A ball screw drives a small elevator under a vacuum lock. Its yoke slides on two parallel rods, which also hold the plate with screw bearing and motor. Design the rod; at two per machine we need 24 a year.

Measure downward from the underside of the top flange, where the rod begins. The yoke runs on linear ball bushes with a 16 mm bore. At its lowest its underside is at 212 mm, and from there it rises 80 mm. The screw's nut and its fixings stand 14 mm out below the yoke. The motor plate lies at the rod's lower end, and the screw bearing stands up to 3 mm above it. Flange and plate each have a 9 mm hole on the rod's axis.

The drive's peak force is 3,500 N. It tries to part flange and plate, so each rod is pulled with 1,750 N. The rods work in room air, outside the vacuum, and must come apart for changing the bushes.

Balls running on a soft rod would soon press tracks into it. I therefore use hardened and ground shafting of 16 mm, the bore of the bushes. It is bought to diameter, so the shop only cuts it off and works the ends.

The length is 250 mm. With the yoke at its lowest, at least 250 - 212 - 14 - 3 = 21 mm stay free between the nut's fixings and the screw bearing, so the lift does not strike its own plate if it overruns a little.

Each end is faced square, because the end faces set flange and plate parallel. An M8 thread 17 mm deep takes a screw through the neighbour's 9 mm hole. Pulled with 1,750 N, an M8 screw with 36.6 mm² carries 48 MPa. A 0.8 mm chamfer at both ends leads the rod into the bushes without catching their seals or balls.

The model, in CadQuery:

```python
"""Guide rod."""

import math
import cadquery as cq

GUIDE_ROD = 250
COARSE = {3: 0.5, 4: 0.7, 5: 0.8, 6: 1, 8: 1.25, 10: 1.5, 12: 1.75, 16: 2}


def tap(body, face, thread, depth):
    """A blind thread in the middle of the face, and the core hole under it; thread is a metric size."""
    pitch = COARSE[thread]
    body = body.faces(face).workplane().hole(thread, depth)
    return body.faces(face).workplane().hole(core_size(thread, pitch), depth + math.ceil(2 * pitch))


def core_size(d, pitch):
    return round(d - pitch, 1)


part = cq.Workplane("XY").circle(16 / 2).extrude(GUIDE_ROD).edges("%CIRCLE").chamfer(0.8)
part = tap(part, "<Z", 8, 17)
part = tap(part, ">Z", 8, 17)

result = part
```
